- Sits in the swinging arm of a carton taping head. If the tape goes slack after a cut, this part catches its smooth back, so that it doesn't fold in behind the pressing roller.
- The arm's two 3 mm cheeks are 56 mm apart inside. Datum: midway between them, at the centre of a pair of facing slots, each 8.2 x 3.24 mm.
- The slots' long sides are nearly parallel to the tape, which is 48 mm wide and runs about 8 mm away when taut.
- The pressing roller's surface is about 34 mm ahead of the datum.
- The cheeks are screwed together after this part is in place, and nothing may stand out beyond them.
- Load: a few newtons from the tape.
- 400 a year.

The slots already hold the part in every direction once the cheeks close on it, so it needs no screws. I cut it flat from 3 mm S235 with an 8 mm wide tab at each end. The tabs are as long as the cheeks are thick and finish flush outside. Shoulders 56 mm apart rest against the cheeks.

Between the shoulders the plate is 12 mm wide at the sides and widens to 24 mm over the middle 16 mm. This nose reaches 18 mm towards the roller and leaves about 16 mm free in front of it. It supports the tape along its centre, where a slack loop would fold first. Its corners are rounded to 3 mm.

The taut tape doesn't touch it, and only the smooth side can, so zinc plating will do.

The model, in CadQuery:

```python
"""Tape finger."""

import cadquery as cq

FRAME = 3.04
ARM_IN = 28

ARM_FINGER = ((-23, -62), -50, 8)  # the slots' middle from the arm's pivot and their slope, both unused here, and the tabs' width

tab = ARM_FINGER[2] / 2
finger = (
    cq.Workplane("XY")
    .polyline([(-tab - 2, -ARM_IN), (tab + 2, -ARM_IN), (tab + 14, -8), (tab + 14, 8), (tab + 2, ARM_IN), (-tab - 2, ARM_IN)])
    .close()
    .extrude(FRAME / 2, both=True)
    .edges("|Z and >X")
    .fillet(3)
    .union(cq.Workplane("XY").box(2 * tab, 2 * (ARM_IN + FRAME), FRAME))
)

result = finger
```
